The bottom of a feed wagon's control cabinet closes a folded shell 600 mm wide and 260 mm deep, and carries 27 kg of batteries. From the middle of the rear edge, the battery hold-downs are M8, 95 mm forward and 218 mm to each side. An emergency stop and an isolator, both for 22 mm panel holes, sit 218 mm forward at -30 and 110 mm across, with an M16 cable entry at -185 mm. The door's foam seal has its free face 285.5 mm forward, is to be squeezed 2.6 mm, and meets a rim 16 mm above the underside. Two upright frame edges support the part 255 mm to each side, from 160 mm forward; the frame closes across the front at 277 mm and reaches 107 mm below the part. IP54, damp barn, 30 a year.

The part has to be a floor, one side of the door's sealing rim and a panel for the isolator. It is a single sheet of 1.5 mm DC01, laser cut, bent, seam welded to the shell all round and powder coated with it.

The flat area covers the full 600 × 260 mm and lies under the shell's lower edges. At the front the sheet turns up 16 mm and then forward to 288.1 mm, which presses the seal by 2.6 mm. This step also stiffens the front edge. Its corners are notched so that the rim meets the one on the shell's sides, and the weld fills the slits there.

The holes are 9 mm for the hold-downs, 22.5 mm for the isolator and 16.5 mm for the cable. The isolator and the cable entry lie in one row near the front and face down, where drips can't stand on them. The emergency stop has no hole here, though the brief puts it in this row: it is only 33 mm high and would end 74 mm up inside the frame, out of sight of anyone beside the wagon, who must find it at once. The shell's designer is asked for a 22.5 mm hole in each side instead, 218 mm forward and 400 mm up. The stop goes into the one at -300 mm, and a second stop, wired in series with it, serves the other side.

The part in FreeCAD (millimetres):

```python
"""Cabinet floor."""

import FreeCAD as App
import Part
from FreeCAD import Vector

THIN = 1.52
SKIN = 1.9
FRAME = 3.04
HEAVY = 4.76
BEND_RADIUS = {THIN: 2, SKIN: 2, FRAME: 3.5, HEAVY: 5.5}
CLEAR = {3: 3.2, 5: 5.5, 6: 6.6, 8: 9, 10: 11, 12: 13, 16: 16.5, 22: 22.5, 40: 40.5}
CABINET_W = 600
CABINET_D = 260
DOOR_FACE = 295
RIM_STEP = 16
GASKET_T = 8
GASKET_SQUEEZE = 2.6
SEAL_X = DOOR_FACE - THIN - GASKET_T + GASKET_SQUEEZE
FLOOR_FITTING_X, ISOLATOR_Y, FLOOR_GLAND_Y = 218, 110, -185
BATTERY_X = 95
STRAP_BOLT_Y = 218
Y = Vector(0, 1, 0)
BOTH = (-1, 1)


def setback(gauge):
    """From the outside corner of a square bend to the flat."""
    return gauge + BEND_RADIUS[gauge]


def rounded_face(points, radii):
    """A face with square corners rounded to the given radii; 0 leaves a corner sharp."""
    corners = []
    for k, (point, radius) in enumerate(zip(points, radii)):
        back = (points[k - 1] - point).normalize()
        ahead = (points[(k + 1) % len(points)] - point).normalize()
        middle = point + (back + ahead) * (radius * (1 - 0.5 ** 0.5))
        corners.append((point + back * radius, middle, point + ahead * radius))
    edges = []
    for k, (start, middle, end) in enumerate(corners):
        edges.append(Part.LineSegment(corners[k - 1][2], start).toShape())
        if radii[k]:
            edges.append(Part.Arc(start, middle, end).toShape())
    return Part.Face(Part.Wire(edges))


def fold(y, line, gauge, length):
    """Folded sheet from y towards -Y: one face follows the line (x, z), the metal lies to its left, each corner is a bend."""
    near = [Vector(px, y, pz) for px, pz in line]
    ways = [(b - a).normalize() for a, b in zip(near, near[1:])]
    lefts = [way.cross(Y) for way in ways]
    far = [p + (a + b) * (gauge / (1 + a.dot(b))) for p, a, b in zip(near, lefts[:1] + lefts, lefts + lefts[-1:])]
    near_radii, far_radii = [0] * len(near), [0] * len(far)
    for k in range(1, len(near) - 1):
        inner, outer = (far_radii, near_radii) if lefts[k - 1].dot(ways[k]) > 0 else (near_radii, far_radii)
        inner[k] = BEND_RADIUS[gauge]
        outer[k] = setback(gauge)
    section = rounded_face(near + far[::-1], near_radii + far_radii[::-1])
    return section.extrude(Vector(0, -length, 0))


def block(xs, ys, zs):
    """A box between two values on each axis."""
    spans = (xs, ys, zs)
    return Part.makeBox(*(abs(b - a) for a, b in spans), Vector(*(min(span) for span in spans)))


def holes(shape, centres, diameter, reach=10):
    """Holes through what lies within reach of z = 0."""
    return shape.cut([Part.makeCylinder(diameter / 2, 2 * reach, Vector(x, y, -reach)) for x, y in centres])


STRAP_BOLTS = [(BATTERY_X, s * STRAP_BOLT_Y) for s in BOTH]


def cabinet_lid():
    # The seam weld runs all round and fills the slits and bend reliefs at the front corners; they are drawn open
    half, rim, flat = CABINET_W / 2, CABINET_W / 2 - RIM_STEP, CABINET_D - setback(THIN) - 1
    lid = block((0, flat), (-half, half), (0, THIN))
    lid = lid.fuse(fold(rim + 2.7, [(flat, 0), (CABINET_D, 0), (CABINET_D, RIM_STEP), (SEAL_X, RIM_STEP)], THIN, 2 * (rim + 2.7)))
    for s in BOTH:
        lid = lid.cut(block((flat, DOOR_FACE), (s * (rim - THIN - 0.3), s * half), (RIM_STEP - 2.5, 2 * RIM_STEP)))
        lid = lid.fuse(block((flat, CABINET_D), (s * (rim + 3.7), s * half), (0, THIN)))
    return lid.removeSplitter()


part = cabinet_lid()
part = holes(part, STRAP_BOLTS, CLEAR[8])
part = holes(part, [(FLOOR_FITTING_X, ISOLATOR_Y)], CLEAR[22])  # IEC 60947-5-1, 22 mm; the emergency stops sit in the shell's sides
part = holes(part, [(FLOOR_FITTING_X, FLOOR_GLAND_Y)], CLEAR[16])

result = part
Part.show(result)
```
